Please design the first pinion of a miniature servo gear train. It sits on a motor shaft of 0.8 mm diameter with a flat 0.3 mm from the axis. The shaft stands 3.5 mm out of the motor's face; the motor's nose fills the first 0.8 mm, and the flat begins at 1.75 mm.

The pinion has nine teeth and drives a 31-tooth steel wheel of module 0.2 and 20 degrees, 4.0 mm away. The wheel's tip diameter is 6.44 mm, its profile is shifted in by 0.35 module, its teeth are thinned by 0.04 mm for backlash, and its face lies 1.8 to 2.4 mm from the motor's face.

Stall torque is 1.8 mN m and free speed 26,000 rpm, in grease. The motor's bearings must take no assembly force. Our hob cuts nothing below module 0.3. We build 20,000 servos a year with one pinion each.

Module 0.2 is too fine for the hob, so the pinion is metal-injection-moulded in 16MnCr5 round a flatted core pin. A mandrel then sizes the bore, and the teeth are case-hardened for the sliding at 26,000 rpm.

The tooth force is small, 1.8 / 0.9 = 2 N. The rim is the tighter limit. Nine teeth are shifted out by 0.35 module to match the wheel, with a tip diameter of 2.3 mm. The root is then 1.46 mm across, which leaves 0.32 mm of steel round the bore, and 0.21 mm at the mouth of its lead-in cone, 0.2 mm short of the wheel's face.

The bore has 0.02 mm of play on the shaft, so the pinion slips on and is bonded, and nothing presses through the motor. The flat carries the torque too. A length of 1.8 mm covers the 0.6 mm wheel face and gives the adhesive more area. A cone at one end leads it onto the shaft.

The part in FreeCAD (millimetres):

```python
"""Motor pinion. Its coned end lies on z = 0, 1.6 mm from the motor's face; z points away from the motor."""

import math
import FreeCAD as App
import Part
from FreeCAD import Vector

LEAD_IN, FLARE = 0.3, 0.12  # they size the bore's lead-in cone; FLARE is its extra radius over the shaft at the mouth
MESHES = [(0.2, 9, 31, 0.6), (0.2, 10, 31, 0.7), (0.2, 11, 30, 0.8), (0.2, 10, 31, 1.7), (0.3, 9, 22, 2.8)]
PRESSURE_ANGLE, TIP_CLEARANCE, ROOT_FILLET = 20, 0.25, 0.4  # degrees; in modules
SHIFTS = [0.35, 0.35, 0.35, 0.35, 0.3]  # pinions are shifted out, wheels in
TIPS = [(2.3, 6.44), (2.5, 6.46), (2.7, 6.28), (2.5, 6.46), (3.45, 6.96)]  # pinion and wheel: contact ratios of 1.3 to 1.4
CENTRES = [module * (pinion + wheel) / 2 for module, pinion, wheel, _ in MESHES]
MOTOR_SHAFT_D = 0.8
MOTOR_FLAT = 0.3
MOTOR_PINION_L = 1.8
PINION_PLAY = 0.02


def polar(r, degrees):
    return Vector(r * math.cos(math.radians(degrees)), r * math.sin(math.radians(degrees)), 0)


def gear_outline(module, teeth, shift, tip_r, root_r, thinning=0.0):
    """Involute teeth with filleted roots, the first on +x."""
    pressure = math.radians(PRESSURE_ANGLE)
    pitch_r = module * teeth / 2
    base_r = pitch_r * math.cos(pressure)
    foot_r = max(base_r, root_r + 1.2 * ROOT_FILLET * module)
    thickness = module * (math.pi / 2 + 2 * shift * math.tan(pressure)) - thinning

    def involute(r):
        angle = math.acos(min(base_r / r, 1))
        return math.tan(angle) - angle

    def half(r):
        return math.degrees(thickness / (2 * pitch_r) + involute(pitch_r) - involute(r))

    step = 360 / teeth
    flank = [foot_r + (tip_r - foot_r) * share for share in (0, 0.1, 0.25, 0.45, 0.7, 1)]

    # each root fillet touches the root circle and the radial line below the flank
    fillet_r = ROOT_FILLET * module
    centre_r = root_r + fillet_r
    fillet_top_r = math.sqrt(centre_r**2 - fillet_r**2)
    fillet_turn = math.degrees(math.asin(fillet_r / centre_r))
    root_start = half(foot_r) + fillet_turn

    edges = []
    for k in range(teeth):
        at = k * step
        for side in (-1, 1):
            curve = Part.BSplineCurve()
            curve.interpolate([polar(r, at + side * half(r)) for r in flank])
            edges.append(curve.toShape())
            foot = at + side * half(foot_r)
            edges.append(Part.LineSegment(polar(fillet_top_r, foot), polar(foot_r, foot)).toShape())
            centre = polar(centre_r, foot + side * fillet_turn)
            middle = centre + polar(fillet_r, foot - side * (135 - fillet_turn / 2))
            root = polar(root_r, foot + side * fillet_turn)
            edges.append(Part.Arc(polar(fillet_top_r, foot), middle, root).toShape())
        edges.append(Part.Arc(polar(tip_r, at - half(tip_r)), polar(tip_r, at), polar(tip_r, at + half(tip_r))).toShape())
        edges.append(Part.Arc(*[polar(root_r, at + turn) for turn in (root_start, step / 2, step - root_start)]).toShape())
    return Part.Face(Part.Wire(Part.sortEdges(edges)[0]))


def pinion_tip_r(mesh):
    return TIPS[mesh][0] / 2


def wheel_tip_r(mesh):
    return TIPS[mesh][1] / 2


def pinion_outline(mesh):
    module, teeth, _, _ = MESHES[mesh]
    root_r = CENTRES[mesh] - wheel_tip_r(mesh) - TIP_CLEARANCE * module
    return gear_outline(module, teeth, SHIFTS[mesh], pinion_tip_r(mesh), root_r)


def flatted_outline(d, flat):
    """A round with a flat on +x, that far from its centre."""
    y = math.sqrt((d / 2) ** 2 - flat**2)
    top, bottom = Vector(flat, y, 0), Vector(flat, -y, 0)
    arc = Part.Arc(top, Vector(-d / 2, 0, 0), bottom).toShape()
    return Part.Face(Part.Wire([arc, Part.LineSegment(bottom, top).toShape()]))


def pinion_bore_outline(under=0.0):
    return flatted_outline(MOTOR_SHAFT_D + PINION_PLAY - under, MOTOR_FLAT + (PINION_PLAY - under) / 2)


under = 0.0

pinion = pinion_outline(0).extrude(Vector(0, 0, MOTOR_PINION_L))
pinion = pinion.cut(pinion_bore_outline(under).extrude(Vector(0, 0, MOTOR_PINION_L)))
pinion = pinion.cut(Part.makeCone(MOTOR_SHAFT_D / 2 + FLARE, MOTOR_FLAT - FLARE / 2, LEAD_IN + FLARE / 2))

result = pinion
Part.show(result)
```
